Closes the filling neck of a 10 litre spray tank and carries its air vent. Heights are from the neck's base.
- The neck is moulded plastic, 18 mm high, with a 44 mm bore and a flat rim. Its root is 56.8 mm in diameter.
- Its outside thread is 60 mm over the crests with 4 mm pitch: a ridge 1.6 mm high, 1 mm wide at the tip, 60° between flanks, two turns, starting at 4.5 mm. Moulding leaves it slightly uneven.
- A flat rubber ring, 58 mm outside and 2 mm thick, seals on the rim and is squeezed by 0.4 mm. It must stay in the cap when that is off.
- The vent screws into the middle from outside: M12 × 1.5, with 5.5 mm of thread.
- Opened many times a day with wet gloves. Farm chemicals; 0.05 bar at most.
- 60 a year.

At 60 a year a threaded mould doesn't pay, so I turn the cap from polypropylene bar, which resists the chemicals and runs smoothly on a plastic neck.

The neck is uneven, so the thread has 0.4 mm of play at root and crest: the bore is 57.6 mm and the groove reaches 60.8 mm. A 45° lead-in at the mouth helps it find the ridge. Above the thread a relief of 61.4 mm diameter lets the threading tool run out.

Inside, the cap is 17 mm deep. With the ring squeezed to 1.6 mm its mouth stops 2.6 mm above the neck's base, so the ring always closes first. The ring sits in a seat 57.6 mm wide and 1.2 mm deep, 0.4 mm tight, and stays there.

The floor is 6 mm thick to hold the vent's 5.5 mm of thread. The outside is 68 mm, a good handful for gloves. Wet gloves would slip on a smooth one, so it has a straight knurl over its whole height, cut at 1.6 mm pitch and 0.8 mm deep. That takes the wall at the relief from 3.3 mm to 2.5 mm.

CAD program (CadQuery, mm):

```python
"""Filler cap, with its mouth on z = 0 and its floor above. On a tight cap z = 0 lies 2.6 mm above the neck's base."""

import math
import cadquery as cq

sin, cos, tan = (lambda degrees, f=f: f(math.radians(degrees)) for f in (math.sin, math.cos, math.tan))
LEAD_IN = 0.4
FILLER_D = 60
NECK_H = 18
GASKET_T = 2
GASKET_SQUEEZE = 0.4
GASKET_SEAT = 1.2
NECK_PITCH, RIDGE_H, RIDGE_TIP, RIDGE_ANGLE, RIDGE_Z, RIDGE_TURNS = 4, 1.6, 1, 60, 4.5, 2  # the necks' moulded threads
CAP_DEPTH, CAP_THREAD, CAP_WALL, CAP_PLAY, CAP_RELIEF, CAP_FLOORS = 17, 11.5, 4, 0.4, 1.4, (6, 9)
CAP_PORTS = (12, 16)
KNURL_PITCH, KNURL_DEPTH, KNURL_BLUNT = 1.6, 0.8, 0.05  # the last is what the crests lack of a sharp edge
CAP_Z = NECK_H + GASKET_T - GASKET_SQUEEZE - CAP_DEPTH  # a tight cap's rim on its neck
CAP_GROOVE_Z = RIDGE_Z - CAP_Z + CAP_PLAY / 2  # the gasket pushes the cap out on to one flank


def thread_turn(d):
    """One turn of a neck's ridge or a cap's groove, which reaches out to d."""
    deep = RIDGE_H + LEAD_IN
    half = [(d / 2 - deep, RIDGE_TIP / 2 + deep * tan(RIDGE_ANGLE / 2)), (d / 2, RIDGE_TIP / 2)]
    helix = cq.Wire.makeHelix(NECK_PITCH, NECK_PITCH, d / 2)
    return (
        cq.Workplane("XZ")
        .polyline(half + [(r, -z) for r, z in half[::-1]])
        .close()
        .sweep(cq.Workplane(obj=helix), isFrenet=True)
    )


def cap_bore(neck_d):
    return neck_d - 2 * (RIDGE_H - CAP_PLAY)


neck_d = FILLER_D
port = CAP_PORTS[0]
floor = CAP_FLOORS[0]

r, top = neck_d / 2, CAP_DEPTH + floor
core, relief, groove = cap_bore(neck_d) / 2, r + CAP_RELIEF / 2, thread_turn(neck_d + 2 * CAP_PLAY)
cap = (
    cq.Workplane("XZ")
    .polyline([
        (relief, 0), (r + CAP_WALL - 0.5, 0), (r + CAP_WALL, 0.5), (r + CAP_WALL, top - 2),
        (r + CAP_WALL - 2, top), (port / 2, top), (port / 2, CAP_DEPTH),
        (core, CAP_DEPTH), (core, CAP_DEPTH - GASKET_SEAT), (relief, CAP_DEPTH - GASKET_SEAT),
        (relief, CAP_THREAD), (core, CAP_THREAD), (core, relief - core),
    ])
    .close()
    .revolve(360, (0, 0, 0), (0, 1, 0))
)
for k in range(-1, RIDGE_TURNS + 1):
    cap = cap.cut(groove.translate((0, 0, CAP_GROOVE_Z + k * NECK_PITCH)))

teeth = round(2 * math.pi * (r + CAP_WALL) / KNURL_PITCH)
knurl = (  # the straight knurl, a grip for wet gloves
    cq.Workplane("XY")
    .workplane(offset=-1)
    .polyline([
        (reach * cos(angle), reach * sin(angle))
        for k in range(teeth)
        for reach, angle in (
            (r + CAP_WALL + KNURL_BLUNT, 360 * k / teeth),
            (r + CAP_WALL - KNURL_DEPTH, 360 * (k + 0.5) / teeth),
        )
    ])
    .close()
    .extrude(top + 2)
)

result = cap.intersect(knurl)
```
